Six identical legs per machine, 120 a year, hold up two different walking surfaces on a bolt former. Two stand on the shop floor in the corners of a stair tread whose top is 965 mm up; the tread is 4.76 mm plate with skirts folded down 80 mm at an inside radius of 4.76 mm, and two 38.1 mm square ties meet one of these legs from opposite sides, 65 mm above the floor. The other four stand on an oily steel deck, each centred over a 40 mm drain hole, under the flat plate of a setter's platform whose underside is 955.5 mm above that deck, and any leg may have to carry a man with tools, 1.5 kN.

One length has to suit both places, and 955.5 mm does. Under the setter's platform it meets the plate. Under the tread it ends 4.8 mm short of the plate, which keeps its square end clear of the inside bends; there the load passes through welds to the skirts.

The leg is 50.8 mm square hollow section in S235 with a 3 mm wall, sawn square and painted with its weldment. Flat sides lie against the skirts and give the ties a plain face to weld to, where a round tube would need notching.

Strength is no issue. Even with its top free to sway, the leg buckles only at π² x 210,000 x 210,000/(4 x 955.5²) = 119 kN, against 1.5 kN.

Neither end has a cap of its own. The bore is 44.8 mm across, so the walls stand outside the 40 mm drain hole, and oil or water that gets in runs out through it.

The model, in OpenSCAD:

```openscad
// Fourth leg.

$fn = 96;

PLATE = 4.76;
TUBE = 50.8;
TUBE_WALL = 3;
DECK = 1200;
RISE = 235;

module oblong(u0, u1, v0, v1, r) {
    translate([u0, v0])
        offset(r = r) offset(delta = -r)
            square([u1 - u0, v1 - v0]);
}

// Hollow section with its corner on the origin.
module box_tube(length, w = TUBE, h = TUBE, wall = TUBE_WALL) {
    linear_extrude(height = length)
        difference() {
            oblong(0, w, 0, h, 1.5 * wall);
            oblong(wall, w - wall, wall, h - wall, 0.5 * wall);
        }
}

top = DECK - RISE; // height of the top tread

box_tube(top - 2 * PLATE);
```
